The first gear of a servo's train sits on the motor's shaft. Heights are from the motor's front face.

- Shaft: ø0.7 mm, ending at 1.9 mm, with eight knurled ribs to ø0.8 mm near its end.
- Case deck below you: top at 0.6 mm.
- Driven wheel: acetal, 47 teeth, module 0.2, pressure angle 22.5°, profile shift −0.45, tip radius 4.83 mm, 5.6 mm from the shaft, from 0.8 to 1.6 mm high.
- Another gear passes overhead and can sink to 2.75 mm.

The ratio must be 5.2:1. The motor stalls at 1.1 mN m on 6 V and reverses constantly, running at up to 26,000 rpm. The teeth are greased. 100,000 a year.

A ratio of 5.2 against 47 teeth gives nine teeth. So few would be undercut, so the profile is shifted out by 0.45 module, to match the wheel; the tip radius is 1.16 mm.

I mould it in PA6, which runs more quietly and wears less against acetal than acetal on itself.

The bore is 0.70 mm, so the shaft's ribs bite 0.05 mm into it and carry the torque without glue. It is blind and 1.2 mm deep: it stops on the shaft's end, which sets the height when it is pressed on. About 0.37 mm of wall remains between bore and tooth roots.

The length is 1.7 mm, from 0.7 to 2.4 mm. That clears the deck by 0.1 mm, covers the wheel with room for end play, and leaves 0.35 mm under the gear overhead. The closed end also gives the mould's gate a place away from the teeth.

CAD program (build123d, mm):

```python
"""Motor pinion. Its blind bore stops on the shaft's end.

z = 0 is its open underside, 0.7 mm above the motor's front face.
"""

from math import atan, cos, degrees, hypot, pi, radians, sqrt, tan
from build123d import *

FINE_LEAD_IN = 0.1
MESHES = [(0.2, 9, 47, 0.45, 1.16), (0.2, 13, 47, 0.35, 1.56), (0.3, 9, 31, 0.3, 1.73), (0.4, 7, 23, 0.3, 1.89)]
PRESSURE_ANGLE = 22.5
BACKLASH = 0.03
PINION_FLARE = 0.02  # how far a flank runs on below the base circle before its root rounds, in millimetres: it clears the wheel's tips
PINION_L = 1.7
PINION_GRIP = 1.2
MOTOR_SHAFT_D = 0.7
FROM_BELOW = (180, 0, 0)


def polar(radius, angle):
    return Vector(radius, 0).rotate(Axis.Z, angle)


def gear_outline(module, teeth, shift, tip, flare, reach=0.0):
    """Involute teeth with fully rounded, tangent roots. A tooth points along +x, so wheels of odd counts mesh as drawn.

    The involute begins at reach along the line of action from the base circle; under it the flank runs straight on by flare.
    """
    alpha, step = radians(PRESSURE_ANGLE), 360 / teeth
    base = module * teeth / 2 * cos(alpha)
    thickness = module * (pi / 2 + 2 * shift * tan(alpha)) - BACKLASH / 2
    half = thickness / (module * teeth) + tan(alpha) - alpha
    first, last = reach / base, sqrt(tip ** 2 - base ** 2) / base
    rolls = [sqrt(first ** 2 + (last ** 2 - first ** 2) * share) for share in (0, 0.1, 0.35, 0.65, 1)]

    def point(roll, side, turn):
        return polar(base * hypot(1, roll), turn + side * degrees(half - roll + atan(roll)))

    def heading(roll, side, turn):
        return polar(1, turn + side * degrees(half - roll))

    def foot(side, turn):
        return point(first, side, turn) - heading(first, side, turn) * flare

    with BuildSketch(mode=Mode.PRIVATE) as outline:
        with BuildLine():
            for turn in (k * step for k in range(teeth)):
                for side in (-1, 1):
                    Spline([point(roll, side, turn) for roll in rolls], tangents=[heading(roll, side, turn) for roll in (first, last)])
                    Line(foot(side, turn), point(first, side, turn))
                ThreePointArc(point(last, -1, turn), polar(tip, turn), point(last, 1, turn))
                TangentArc(foot(1, turn), foot(-1, turn + step), tangent=-heading(first, 1, turn))
        make_face()
    return outline.sketch


def pinion_outline(mesh):
    module, teeth, _, shift, tip = mesh
    return gear_outline(module, teeth, shift, tip, PINION_FLARE)


with BuildPart() as pinion:
    extrude(pinion_outline(MESHES[0]), PINION_L, dir=(0, 0, 1))
    with Locations(Rotation(FROM_BELOW)):
        CounterSinkHole(MOTOR_SHAFT_D / 2, MOTOR_SHAFT_D / 2 + FINE_LEAD_IN, PINION_GRIP, 90)

result = pinion.part
```
